This part joins a servo motor's shaft to a gearbox's sun gear. It turns at 3,000 rpm and carries 2.23 N m at peak. All z from the gearbox's mounting face, toward the motor:

- Sun gear: its plain shank, 10.025 diameter, fills z 34 to 42. Planets turn just before z 34.
- Planet carrier: turns round you with a 20 mm bore up to z 43.
- Bearing 20 x 32 x 7 at z 47 to 54; it locates you both ways. Its housing opening is 28 in front, and a circlip behind leaves 27.
- Motor shaft: plain, 14 h6, comes in from behind with its tip at z 43. It must come out again in service.
- Clamp ring: bore 17, z 62 to 72, one cross screw. A 2 mm radial pin at z 67 ties ring to hub and reaches 1.1 mm below the 17 surface.

Sun and motor shaft must run true to each other. We build 3,000 a year.

Running true decides the process: both bores are finished in one holding on the lathe, and the journal is ground. The steel is 42CrMo4, because one end takes a press fit and the other must spring.

The sun's shank presses into a 10 mm bore with 0.025 interference. Even at the least fit, about 0.013, it holds some 12 N m against 2.23. The nose round it is 18, 1 mm clear of the carrier all round.

From z 42 the bore is 14, so the motor shaft runs right through the bearing and the hub stays short. The journal is 20.01. A 23 mm collar behind the bearing and a circlip groove in front locate it, and the collar passes the 27 mm opening.

At the clamp the wall thins to 1.5 mm, and a 1 mm slit through both sides from z 58 lets the two halves close on the shaft. The pin's hole is 2.5, so the pin turns the ring without hindering the squeeze.

The part in build123d (millimetres):

```python
"""Coupling hub."""

from collections import namedtuple
from build123d import *

Bearing = namedtuple("Bearing", "bore outside width land seal")
Circlip = namedtuple("Circlip", "seat groove thick wide lug")
JOURNAL = 0.01  # a bearing's journal, k5, over its bore
BREAK, LEAD = 0.4, 0.5  # broken edge, lead-in chamfer
CLIP_PLAY = 0.1  # of a circlip in its groove, half to each side
OUTPUT_BEARING = Bearing(17, 40, 12, 24.4, 35)  # 6203
CARRIER_BEARING = Bearing(40, 52, 7, 43.7, 49.3)  # 6808 with C3 clearance, as the planet pins swell its journal
HUB_BEARING = Bearing(20, 32, 7, 23.8, 29.2)  # 6804
FRONT_BEARING = Bearing(15, 32, 9, 20.4, 28.2)  # 6002
REAR_BEARING = Bearing(10, 26, 8, 15.1, 22.4)  # 6000
OUTPUT_JOURNAL, CAGE_JOURNAL, HUB_JOURNAL, FRONT_JOURNAL, REAR_JOURNAL = (
    b.bore + JOURNAL for b in (OUTPUT_BEARING, CARRIER_BEARING, HUB_BEARING, FRONT_BEARING, REAR_BEARING))
HUB_CLIP = Circlip(HUB_BEARING.bore, 19, 1.2, 2.6, 4)
SUN_END = 34
SHANK_D = 10
SHANK_END = 42
HUB_BEARING_AT = 47
HUB_BEARING_END = HUB_BEARING_AT + HUB_BEARING.width
NOSE_D, HUB_SEAT_AT, HUB_BORE_AT = 18, 44, SHANK_END
HUB_COLLAR_D, HUB_COLLAR_END, HUB_END = 23, 57, 71
COLLET_D, COLLET_SLIT, COLLET_SLIT_AT = 17, 1, 58
CLAMP_AT = 62
CLAMP_W = 10
CLAMP_MID = CLAMP_AT + CLAMP_W / 2
SPRING_PIN_ROOM = 2.5
MOTOR_SHAFT_D = 14
HUB_OUTSIDE = [(NOSE_D, SUN_END, LEAD), (NOSE_D, HUB_SEAT_AT), (HUB_JOURNAL, HUB_SEAT_AT, BREAK), (HUB_JOURNAL, HUB_BEARING_END),
               (HUB_COLLAR_D, HUB_BEARING_END), (HUB_COLLAR_D, HUB_COLLAR_END, BREAK), (HUB_BEARING.bore, HUB_COLLAR_END), (HUB_BEARING.bore, CLAMP_AT),
               (COLLET_D, CLAMP_AT), (COLLET_D, HUB_END, BREAK)]
HUB_INSIDE = [(SHANK_D, SUN_END, BREAK), (SHANK_D, HUB_BORE_AT), (MOTOR_SHAFT_D, HUB_BORE_AT), (MOTOR_SHAFT_D, HUB_END, BREAK)]
BASE = (Align.CENTER, Align.CENTER, Align.MIN)


def chamfered(corners):
    """The closed outline of (diameter, z[, chamfer]) corners as (radius, z) points."""
    points = [Vector(c[0] / 2, c[1]) for c in corners]
    outline = []
    for k, corner in enumerate(corners):
        if len(corner) == 2:
            outline.append(points[k])
        else:
            outline += [points[k] + (other - points[k]).normalized() * corner[2] for other in (points[k - 1], points[(k + 1) % len(points)])]
    return [(p.X, p.Y) for p in outline]


def half_section(outside, inside=None):
    inside = inside or [(0, outside[0][1]), (0, outside[-1][1])]
    with BuildSketch(Plane.XZ) as section:
        Polygon(*chamfered([*outside, *inside[::-1]]), align=None)
    return section.sketch


def band(bore, outside, start, end):
    """The half section of a plain ring."""
    return half_section([(outside, start), (outside, end)], [(bore, start), (bore, end)])


def clip_groove(clip, face, side):
    """Start and end of the groove for a circlip that stands before (-1) or behind (1) a bearing's face."""
    return sorted((face - side * CLIP_PLAY / 2, face + side * (clip.thick + CLIP_PLAY / 2)))


def groove_section(clip, face, side):
    return band(*sorted((clip.groove, 2 * clip.seat - clip.groove)), *clip_groove(clip, face, side))


def disc(d):
    with BuildSketch() as face:
        Circle(d / 2)
    return face.sketch


def side_face(x, z=0):
    """A face that looks toward +x; its x is the piece's y, its y runs along the axis."""
    return Plane((x, 0, z), x_dir=(0, 1, 0), z_dir=(1, 0, 0))


with BuildPart() as hub:
    revolve(half_section(HUB_OUTSIDE, HUB_INSIDE), Axis.Z)
    revolve(groove_section(HUB_CLIP, HUB_BEARING_AT, -1), Axis.Z, mode=Mode.SUBTRACT)
    with Locations((0, 0, COLLET_SLIT_AT)):
        Box(COLLET_SLIT, HUB_COLLAR_D, HUB_END - COLLET_SLIT_AT, align=BASE, mode=Mode.SUBTRACT)
    extrude(side_face(0, CLAMP_MID) * disc(SPRING_PIN_ROOM), COLLET_D, mode=Mode.SUBTRACT)

result = hub.part
```
